Design the lid over a cart's battery and electronics bay; 150 a year. Something spilt on it must stay out, and a fitter must be able to lift it straight up. The datum is the cart's centre, x lengthwise.

The lid closes the body between end faces at x ±425. Side covers begin at y ±201, and deck pillars with their cable clips at y ±206. A foam gasket, 507 x 368 outside, lies under it and is squeezed from 5 to 3 mm by stops at the threads. Outside the gasket, open trays with the switchgear and the computer lie under the lid's ends, from x ±238 outward and up to y ±104.

M4 threads: (±120, ±189.5), which stray up to 2 mm in y; (±259, ±96) and (±411, ±150), which stray up to 2 mm in x, all from welding. A WLAN antenna with an M12 stud stands at (-310, -12). Scanner beams cross the lid's ends, 7.5 above its underside at x ±340 and 6 at the end faces, so lid and screw heads must stay below them.

The beam leaves little height, so the lid is a plain flat sheet without ribs or folds: 1.5 mm of 5052-H32, laser cut. With button heads of 2.2 it stays about 2.5 under the beam at the end screws, and it weighs about 1.4 kg.

It is 850 x 400. That brings it flush with the ends, leaves a 1 mm seam to the side covers and 6 to the pillar clips, so it lifts out without tilting.

A thin sheet would bow between distant screws and let the gasket open. Eight of its twelve screws therefore stand close around the gasket, and four hold the ends. Since welded threads stray, each hole is a slot, 9 x 5, laid along the direction in which its own thread wanders. M4 then has 2.5 each way. A 12.5 hole takes the antenna.

An M4 button head is 7.6 across and can't cover a slot of 9: it leaves 0.7 open at each end, and 2.7 at one end where the thread strays by 2. At (±259, ±96) a spill would drip through beside switchgear and computer; the other eight slots drain outside bay and trays. Rubber-faced washers, 16 across and 2 thick, therefore lie under those four heads. They reach 8 from the screw, and the slot's far end is 7 away at most, so they cover the slot wherever the screw stands in it. An M4 x 8 screw keeps 4.5 of thread, and no beam passes there.

CAD program (build123d, mm):

```python
"""Slot cover."""

from functools import cache
from build123d import *

LENGTH = 850
SKIN = 1.5
FRAME = 3
SEAM = 1
COVER_Y = 200
COVER_SLOT = 9  # longer than a screw head is wide: over the end trays, rubber-faced washers 16 across shut it
COVER_END_X = 411
COVER_END_Y = (150, 250)
PILLAR_X = 250
PILLAR_D = 25
TRAY_Y = 168
BULKHEAD_X = PILLAR_X - PILLAR_D / 2 - FRAME
EAR_REACH = 24.5
EAR_X = 120
EAR_Y = 96
TRAY_EARS = [(i * EAR_X, j * (TRAY_Y - FRAME + EAR_REACH)) for i in (-1, 1) for j in (-1, 1)]
SHELF_X = 310
ANTENNA_X, ANTENNA_Y, ANTENNA_HOLE = -SHELF_X, -12, 12.5
LOOSE = {4: 5, 5: 6, 6: 7, 8: 10}  # for holes that meet across bends and welds
BOTH = (-1, 1)


def grid(dx, dy, x=0, y=0):
    return [(x + i * dx / 2, y + j * dy / 2) for i in BOTH for j in BOTH]


def cover_slots(spots, angle):
    with Locations(*spots):
        SlotOverall(COVER_SLOT, LOOSE[4], rotation=angle, mode=Mode.SUBTRACT)


@cache
def make_slot_cover():
    """The lid over battery, drives, switchgear and computer. Each slot lies the way that its thread strays"""
    with BuildPart() as cover:
        with BuildSketch():
            RectangleRounded(LENGTH, 2 * COVER_Y, SEAM)
            cover_slots(TRAY_EARS, 90)
            cover_slots(grid(2 * (BULKHEAD_X + EAR_REACH), 2 * EAR_Y) + grid(2 * COVER_END_X, 2 * COVER_END_Y[0]), 0)
            with Locations((ANTENNA_X, ANTENNA_Y)):
                Circle(ANTENNA_HOLE / 2, mode=Mode.SUBTRACT)
        extrude(amount=SKIN)
    return cover.part


result = make_slot_cover()
```
